- Ties the two rails of a forklift's moving mast together at the top, and holds the upper end of a central spine.
- Datum: centre line, the rails' rear faces (y 0), and the top of the head plate on which the tie stands (z 0).
- Rail flanges offer a flat rear face from x 340 to 395 on each side; the rails end at z 135.
- Spine: 60 mm wide, its rear face also at y 0.
- At full lift a roller pushes the spine sideways with 32 kN, left or right, on a line 37.5 mm in front of y 0.
- A fixed post passes 62 mm behind y 0.
- Welded frame, indoors, 60 a year.

The side push arrives 37.5 mm in front of the rails' rear faces, 50 mm from the middle of a 25 mm plate, so it both loads the bar endwise and bends it about the upright axis. That is 32 kN x 0.05 m = 1.6 kN m, half to each side. A plate 25 mm thick and 115 mm high has 12 cm³ that way: 67 MPa, plus at most 11 MPa endwise. The push reverses with every change of side, so I keep this low for the welds.

At 732 mm long it laps each rail flange by 26 mm and leaves the rest of the flange face for the weld. Its height stays 20 mm below the rail ends, and 37 mm remain to the post behind.

It is a plain rectangle, laser-cut from S355 so that it welds to the rails without special care. It has no holes, since everything that meets it is welded.

The model, in CadQuery:

```python
"""Head tie, drawn about the middle of its thickness: the rails' rear faces, y 0 in the brief, lie at y 12.5 here."""

import cadquery as cq

RAIL_Y = (1012, 1162)
INNER_TIE_Y = (987, RAIL_Y[0])
INNER_TIE_X = 366
INNER_TIE_H = 115


def size(span):
    return span[1] - span[0]


result = cq.Workplane("XY").box(
    2 * INNER_TIE_X, size(INNER_TIE_Y), INNER_TIE_H, centered=(True, True, False)
)
```
